A 635 g quadcopter lands on four feet, on grass and gravel, and this is one of them. It goes under an arm with a flat underside 10 mm wide. Along the arm it may take any place between 75 and 150 mm from the craft's centre.

The lowest screw heads hang 3.7 mm below the arm's underside, and at least 5 mm must stay free beneath them when the craft stands. The foot should soften the landing and must not mark the arm. It can be lost or torn in use, so it has to be cheap enough to replace without a thought. We need 2,000 a year.

Screw heads at 3.7 mm plus 5 mm of clearance ask for at least 8.7 mm of height. I make it 10 mm, which leaves 6.3 mm under the heads before the foam gives.

Foam softens the landing and can't mark the arm. A steel-rule die cuts the side view from 10 mm sheet in one stroke, so the sheet's thickness becomes the foot's width and matches the arm. A moulded rubber foot would need a mould and weigh more.

The foot is 20 mm long, which gives 200 mm² of bond to the arm. Underneath, a shallow notch 1.2 mm deep divides it into two pads with rounded edges. Standing, each foot carries 1.6 N on about 60 mm², or 27 kPa. The foam may give 1.3 mm under that, 13% of its height, before the heads have less than their 5 mm. So it has to be a firm closed-cell foam, such as EVA, that gives no more than 13% at 27 kPa; a soft open-cell one won't do. How far the foam squashes in a hard landing has to be tried.

The part in OpenSCAD (millimetres):

```openscad
// Foot. It stands on z = 0 with its length along x; the arm's underside is at z = FOOT_H.

$fn = 96;

ARM_W = 10;
FOOT_L = 20;
FOOT_H = 10;
FOOT_NOTCH = 1.2;

END_R = 1.2;                    // rounding of the foot's lower ends
NOTCH_R = 1;                    // rounding of the notch's corners
NOTCH_LEG = NOTCH_R * tan(22.5); // from a 45 degree corner to the start of its rounding

// Points on an arc about c, from angle a to angle b.
function arc(c, r, a, b) =
    let (steps = ceil($fn * abs(b - a) / 360))
    [for (i = [0:steps]) let (t = a + (b - a) * i / steps) c + r * [cos(t), sin(t)]];

function both_sides(half) =
    concat(half, [for (i = [len(half) - 1:-1:0]) [-half[i][0], half[i][1]]]);

function foot_points() = both_sides(concat(
    [[FOOT_L / 2, FOOT_H]],
    arc([FOOT_L / 2 - END_R, END_R], END_R, 0, -90),
    arc([FOOT_L / 4 + 0.4 + NOTCH_LEG, NOTCH_R], NOTCH_R, -90, -135),
    arc([FOOT_L / 4 - 0.8 - NOTCH_LEG, FOOT_NOTCH - NOTCH_R], NOTCH_R, 45, 90)
));

module foot() {
    rotate([90, 0, 0])
        linear_extrude(height = ARM_W, center = true)
            polygon(foot_points());
}

foot();
```
